The upright carriage of a micromachining centre should accept different heads, at heights the user can choose. Design the piece between carriage and head, for five machines a year.

Datum: centre line of the carriage, level with the underside of the standard head's frame.
- Carriage: flat face 170 mm wide, from -94 to 206 mm in height. M5 threads 10 mm deep, 38 mm either side of centre, at heights -20, 51 and 109.
- Heads: M5 screws 28 mm either side of centre, in steps of 10 mm from -84 to 96. The standard head uses -14 and 86.
- A terminal block sits on the upper edge, at height 123, held by one M3 screw 39 mm to one side.
- Arms that lift the carriage begin 57 mm from the centre line.
- Load: a head of up to 2 kg, its centre of mass 80 mm ahead.

Heads have to move in 10 mm steps without new holes, so the plate carries two rows of nineteen M5 threads, 56 mm apart. Putting them in the carriage itself would mean scrapping a precise part when one thread wears out.

It is milled from 6061 aluminium, 92 x 214 x 17 mm. The width leaves 11 mm to the lifting arms on each side. Six M5 screws hold it to the carriage, outside the two rows. Their heads sink 5.5 mm, so a head can lie flat over them. That leaves 11.5 mm beneath, and a 20 mm screw reaches 8.5 mm into the carriage.

A 2 kg head pulls its upper pair of screws with 20 N x 80/100 = 16 N, so the plate is thick for the sake of long threads and a flat seat, not for strength. One M3 thread in the upper edge takes the terminal block.

The part in build123d (millimetres):

```python
"""Adapter plate."""

from build123d import *

UP = (0, 0, 1)
DOWN = (0, 0, -1)
BACK = (1, 0, 0)
ORIGIN = (0, 0, 0)
CUT = Mode.SUBTRACT
STANDING = (Align.CENTER, Align.CENTER, Align.MIN)


def pm(half, middle=0):
    return (middle - half, middle + half)


def row(first, pitch, count):
    return tuple(first + pitch * k for k in range(count))


def grid(*axes):
    xs, ys, zs = (a if isinstance(a, tuple) else (a,) for a in axes)
    return [(x, y, z) for x in xs for y in ys for z in zs]


PITCH = {2: 0.4, 2.5: 0.45, 3: 0.5, 4: 0.7, 5: 0.8, 6: 1, 8: 1.25, 12: 1.75}
TAP_DRILL = {2: 1.6, 2.5: 2.05, 3: 2.5, 4: 3.3, 5: 4.2, 6: 5, 8: 6.8, 12: 10.2}
CLEARANCE = {2: 2.4, 2.5: 2.9, 3: 3.4, 4: 4.5, 5: 5.5, 6: 6.6, 8: 9}
COUNTERBORE = {3: 6.5, 4: 8.2, 5: 10, 6: 11, 8: 15}
SUNK_HEAD = 2.24  # ISO 10642, times the thread
ADAPTER_W, ADAPTER_T, ADAPTER_Z = 92, 17, (-91, 123)
ADAPTER_ROWS, ADAPTER_HOLES = (pm(28), row(-84, 10, 19)), (pm(38), (-20, 51, 109))
TERMINAL_Y = 22
TERMINAL_SCREW_Y = 17


def block(xs, ys, zs, r=0, about=Axis.Z, mode=Mode.ADD):
    """A box between limits, its edges along one axis rounded."""
    with BuildPart(mode=Mode.PRIVATE) as box:
        with Locations(tuple(sum(limits) / 2 for limits in (xs, ys, zs))):
            Box(*(abs(b - a) for a, b in (xs, ys, zs)))
        if r:
            fillet(box.edges().filter_by(about), r)
    add(box.part, mode=mode)


def facing(point, way):
    return Plane(point, z_dir=way).location


def pegs(d, length, points=(ORIGIN,), way=UP, mode=Mode.ADD):
    with Locations(*(facing(p, way) for p in points)):
        Cylinder(d / 2, length, align=STANDING, mode=mode)


def drilled(d, depth, points, way=DOWN):
    pegs(d, depth, points, way, CUT)


def tapped(m, depth, points, way=DOWN, blind=False):
    drilled(m, depth, points, way)
    if blind:
        drilled(TAP_DRILL[m], depth + 3 * PITCH[m], points, way)


def sink(mouth, d, points, way):
    with Locations(*(facing(p, way) for p in points)):
        Cone(mouth / 2, d / 2, (mouth - d) / 2, align=STANDING, mode=CUT)


def bolt_holes(m, depth, points, way=DOWN, counterbore=0, sunk=False):
    drilled(CLEARANCE[m], depth, points, way)
    if counterbore:
        drilled(COUNTERBORE[m], counterbore, points, way)
    if sunk:
        sink(SUNK_HEAD * m, CLEARANCE[m], points, way)


def head_room(m):
    return m + 0.5


with BuildPart() as p:
    block((0, ADAPTER_T), pm(ADAPTER_W / 2), ADAPTER_Z)
    tapped(5, ADAPTER_T, grid(0, *ADAPTER_ROWS), BACK)
    bolt_holes(5, ADAPTER_T, grid(0, *ADAPTER_HOLES), BACK, head_room(5))
    tapped(3, 6, [(ADAPTER_T / 2, TERMINAL_Y + TERMINAL_SCREW_Y, ADAPTER_Z[1])], blind=True)

result = p.part
```
